Nozzles, a hose tee, a height sensor and two struts all hang on 16 mm tubes of a spraying drone. One kind of holder is to serve them all.

- Tubes: 16 mm, carbon or aluminium, 1 mm wall; the holder goes on over the end and must slide to its place.
- Each fitting has a flat lug, 6 mm thick, with a 3.2 mm hole 15 mm from the tube's axis. The lug's near face lies 6 mm to the side of that axis.
- Most fittings also have a ledge, square to the lug, 19.5 mm from the tube's axis. It should stop them from swinging.
- Worst load: a strut pulls 290 N along the tube.
- One screw, reached from the lug's side, for fitting and removal.
- Wet with crop chemicals. 1,200 a year.

One screw must do two jobs: hold the lug and grip the tube. So the holder is a split band whose jaws lie beside the lug. An M3 screw passes the lug and the near jaw and threads into the far one, in 4.5 mm of metal.

The jaws are 12 mm across, which puts their side face against the lug, and end 19.5 mm out, against the fitting's ledge.

The bore is 16.1 mm, so the band slides freely. Closing the 3 mm slit by about 0.3 mm makes it grip. With 1 kN in the screw, levered 24 to 9 about the back of the band, each half presses with 2.6 kN. At a friction of 0.2 that holds about 1 kN against 290 N, to be tested on wet tube.

6061-T6 is profiled and bored in one set-up, 12 mm thick; the slit comes last. Then it is anodised, as bare aluminium corrodes against wet carbon. The wall is 2.45 mm, thin enough to flex.

The model, in CadQuery:

```python
"""Tube clamp. One screw holds a lug against the jaws and draws the band tight."""

import cadquery as cq

LEAD_IN = 0.5
CLEAR = {3: 3.4, 4: 4.5, 5: 5.5}  # clearance holes, ISO 273
SLIT_W = 3
TUBE_D = 16
SLIP = 0.1
BAND_D, BAND_T, BAND_BORE, PINCH_W = 21, 12, TUBE_D + SLIP, 12
JAW_PIN = 15
JAW_END = 19.5
JAW_BLEND = 3.5

# A band round a 16 mm tube, its jaws along -x.
jaws = (
    cq.Workplane("XY")
    .box(JAW_END, PINCH_W, BAND_T)
    .translate((-JAW_END / 2, 0, 0))
    .edges("|Z and <X")
    .fillet(1)
)
piece = (
    cq.Workplane("XY")
    .circle(BAND_D / 2)
    .extrude(BAND_T / 2, both=True)
    .union(jaws)
    .edges("|Z")
    .edges(cq.selectors.BoxSelector((-BAND_D / 2, -PINCH_W, -BAND_T), (0, PINCH_W, BAND_T)))
    .fillet(JAW_BLEND)
)

# A bore along z with a lead-in at each mouth.
bore = (
    cq.Workplane("XZ")
    .polyline([
        (0, -BAND_T / 2),
        (BAND_BORE / 2 + LEAD_IN, -BAND_T / 2),
        (BAND_BORE / 2, -BAND_T / 2 + LEAD_IN),
        (BAND_BORE / 2, BAND_T / 2 - LEAD_IN),
        (BAND_BORE / 2 + LEAD_IN, BAND_T / 2),
        (0, BAND_T / 2),
    ])
    .close()
    .revolve(360, (0, 0), (0, 1))
)
slit = cq.Workplane("XY").box(JAW_END, SLIT_W, BAND_T).translate((-JAW_END / 2, 0, 0))

screw_plane = cq.Workplane("XZ", origin=(-JAW_PIN, 0, 0))
thread_hole = screw_plane.circle(3 / 2).extrude(-PINCH_W / 2)
clearance_hole = screw_plane.circle(CLEAR[3] / 2).extrude(PINCH_W / 2)

result = piece.cut(bore).cut(slit).cut(thread_hole).cut(clearance_hole)
```
